Six wheels press a crawler's rubber track to the ground; 300 are needed a year. Each turns at about 200 rpm on a fixed 17 mm axle, 55 mm above the belt's inner face, in two 6203 bearings (40 mm outside, 12 wide) that lie between a shoulder 2 mm in from the wheel's inner face and a circlip at 90 mm; the axle ends at 93 mm and the shop's standard cap, 64 mm across with a 40 mm spigot 2 mm long and four M4 screws on a 52 mm circle, must close over it. The belt's centre is 50 mm from the inner face, and its two rows of guide horns, 27 mm high, stand 13 to 25 mm to either side of that centre; a wheel carries 0.27 kN at rest and 1.2 kN over a step's edge, in mud.

Both rows of horns have to pass inside the wheel, so it becomes a twin: two 22 mm wide discs of 110 mm diameter with a waist between them. The waist is 56 mm wide and 54 mm in diameter, which clears the horns by 3 mm at each side and 1 mm at the tips.

Turned from sawn 6061-T6 billet, it needs no casting tool, and the bearing seats have to be turned in any case. The seats are 39.98 mm for a press fit. Between them the bore narrows to 34 mm, which makes a shoulder for each outer ring and leaves a 10 mm wall at the waist.

The cap seats at 94 mm, 1 mm clear of the axle's end, in a recess 4.5 mm below the outer face inside the rim. Its four M4 threads are 9 mm deep. The surface is anodised.

CAD program (CadQuery, mm):

```python
"""Road wheel."""

import math
import cadquery as cq

PITCH = {3: 0.5, 4: 0.7, 5: 0.8, 6: 1, 8: 1.25, 10: 1.5}  # ISO coarse threads
LEAD = 0.5  # lead-in chamfer
TIGHT = 0.02  # a bearing's seat, N7, is so much under the bearing's size

ROAD_D = 110
ROLLER_D = 80
WHEEL_W, WHEEL_DISC, HORN_ROOM = 100, 22, 28
RIM_W, RIM_STEP, CAP_SEAT_D, CAP_SEAT = 7, 1.5, 72, 94
BEARINGS = {"6001": (12, 28, 8, 17.1), "6203": (17, 40, 12, 24.4), "6205": (25, 52, 15, 33.6)}  # ISO 15: bore, outside, width, over the inner ring
BEARING_IN = 2
BEARING_OUT = 90
CAP_PCD = 52
CAP_PILOT = 40
CAP_SPIGOT = 2
CAP_THREAD = 9


def half(*corners):
    """Half a section through the z axis. A corner is (diameter, z), or (diameter, z, chamfer)."""
    spots = [(c[0] / 2, c[1]) for c in corners]
    points = []
    for i, (corner, (x, z)) in enumerate(zip(corners, spots)):
        if len(corner) == 2:
            points.append((x, z))
            continue
        for px, pz in (spots[i - 1], spots[(i + 1) % len(spots)]):
            t = corner[2] / math.hypot(px - x, pz - z)
            points.append((x + t * (px - x), z + t * (pz - z)))
    return cq.Workplane("XZ").polyline(points).close()


def tapped(size, depth):
    """A blind tapped hole down from z = 0, with the room that its tap needs."""
    core, floor = size - PITCH[size], -depth - 2 * PITCH[size]
    section = half((0, 0), (size, 0), (size, -depth), (core, -depth), (core, floor), (0, floor - 0.3 * core))
    return section.revolve(360, (0, 0, 0), (0, 1, 0))


diameter = ROAD_D
bearing = "6203"

bore, outside, width, _ = BEARINGS[bearing]
waist, inner, outer, seat, relief = diameter - 2 * HORN_ROOM, BEARING_IN + width, BEARING_OUT - width, outside - TIGHT, outside - 6
rim = [(diameter - 2 * RIM_W, WHEEL_W, LEAD), (diameter - 2 * RIM_W, WHEEL_W - RIM_STEP), (CAP_SEAT_D, WHEEL_W - RIM_STEP, LEAD)] if diameter > ROLLER_D else [(CAP_SEAT_D, WHEEL_W, LEAD)]
mouth = [(seat, CAP_SEAT, LEAD)] if outside == CAP_PILOT else [(CAP_PILOT, CAP_SEAT, LEAD), (CAP_PILOT, CAP_SEAT - CAP_SPIGOT - 0.5), (seat, CAP_SEAT - CAP_SPIGOT - 0.5, LEAD)]
core = [] if relief + 8 < waist else [(relief, outer - 1), (bore + 2, outer - 1), (bore + 2, inner + 1), (relief, inner + 1)]

piece = half(
    (seat, 0, LEAD), (diameter, 0, 1.5), (diameter, WHEEL_DISC), (waist, WHEEL_DISC),
    (waist, WHEEL_W - WHEEL_DISC), (diameter, WHEEL_W - WHEEL_DISC), (diameter, WHEEL_W, 1.5),
    *rim, (CAP_SEAT_D, CAP_SEAT), *mouth,
    (seat, outer), (relief, outer), *core, (relief, inner), (seat, inner),
).revolve(360, (0, 0, 0), (0, 1, 0))

hole = tapped(4, CAP_THREAD).val()
holes = (
    cq.Workplane("XY", origin=(0, 0, CAP_SEAT))
    .polarArray(CAP_PCD / 2, 45, 360, 4)
    .eachpoint(lambda loc: hole.moved(loc), True)
)

result = piece.cut(holes)
```
